I need the sheet for a servomotor's stator stack, 50 mm long. Datum is the shaft axis.

Inside it turns a six-pole magnet rotor, 50.8 mm over its band, at up to 4,000 rpm, which means 200 Hz in the iron. Outside is an aluminium housing bored to 95 mm H6; it is heated to take the stack and must still grip when both are at 140 °C, against 10 N m. A 4 mm pin in the housing, at x 4.4 mm, reaches in to y 45 mm and guides the stack on its way in.

The winding has nine coils. Each has two legs 60° apart, 50 turns of 0.85 mm wire per leg, every leg alone in its slot with 0.25 mm of lining. Wire is fed in from the bore. We need enough sheets for 3,000 stacks a year.

Nine coils with two legs each need 18 slots. At 200 Hz solid iron would heat up, so the stack is 100 sheets of 0.5 mm M400-50A with an insulating coat: 300,000 sheets a year, clearly work for a progressive die.

The bore is 52 mm, which leaves 0.6 mm to the rotor. Teeth are 5 mm wide with parallel flanks, so the flux density stays even along them. Three teeth serve a pole, and half a pole's flux turns into the rim: 1.5 × 5 = 7.5 mm is needed, and the rim has 8 mm. Behind the notch it narrows to 5 mm, a local loss I accept.

A slot has about 80 mm² for 28 mm² of copper and its insulation. The 2.4 mm mouth lets the wire in.

The outside is 95.16 mm. Aluminium outgrows steel by about 0.0011 mm/K here, so with the bore 0.022 mm large some grip still remains at 140 °C. The notch is 4.3 mm wide and 0.5 mm deeper than the pin.

CAD program (build123d, mm):

```python
"""Stator lamination."""

from math import cos, radians, tan
from build123d import *

LEAD_IN = 0.5
FIN_PITCH = 8.8
STATOR_D = 95
STATOR_SHRINK = 0.16
STATOR_BORE = 52
PIN_X = FIN_PITCH / 2
NOTCH_W = 4.3
NOTCH_AT = 44.5
LAMINATION_T = 0.5
SLOTS, TOOTH_W, SLOT_MOUTH, SLOT_FROM, SLOT_TO, SLOT_R = 18, 5, 2.4, 27.2, 39.5, 1.5
SLOT_PITCH = 360 / SLOTS


def slope(length, angle):
    return length * tan(radians(angle))


def outline(points, plane=Plane.XY):
    """A face through points; a third number rounds that corner."""
    with BuildSketch(plane) as face:
        with BuildLine():
            Polyline([p[:2] for p in points], close=True)
        make_face()
        for x, y, r in (p for p in points if len(p) > 2):
            fillet(face.vertices().sort_by_distance((x, y, 0))[0], r)
    return face.sketch


def slot_half_width(x, inset=0.0):
    """Half a slot's width at x from the axis, between teeth with parallel flanks."""
    return slope(x, SLOT_PITCH / 2) - (TOOTH_W / 2 + inset) / cos(radians(SLOT_PITCH / 2))


def slot_points():
    near, far = slot_half_width(SLOT_FROM), slot_half_width(SLOT_TO)
    return [(SLOT_FROM, -near), (SLOT_TO, -far, SLOT_R), (SLOT_TO, far, SLOT_R), (SLOT_FROM, near)]


def notch_points():
    left, right, out = PIN_X - NOTCH_W / 2, PIN_X + NOTCH_W / 2, STATOR_D / 2 + 0.5
    return [(left, NOTCH_AT, LEAD_IN), (right, NOTCH_AT, LEAD_IN), (right, out), (left, out)]


with BuildPart() as lamination:
    with BuildSketch():
        Circle((STATOR_D + STATOR_SHRINK) / 2)
        Circle(STATOR_BORE / 2, mode=Mode.SUBTRACT)
        with PolarLocations(0, SLOTS, SLOT_PITCH / 2):
            add(outline(slot_points()), mode=Mode.SUBTRACT)
        with PolarLocations(STATOR_BORE / 2 + 1, SLOTS, SLOT_PITCH / 2):
            Rectangle(4, SLOT_MOUTH, mode=Mode.SUBTRACT)
        add(outline(notch_points()), mode=Mode.SUBTRACT)
    extrude(amount=LAMINATION_T)

result = lamination.part
```
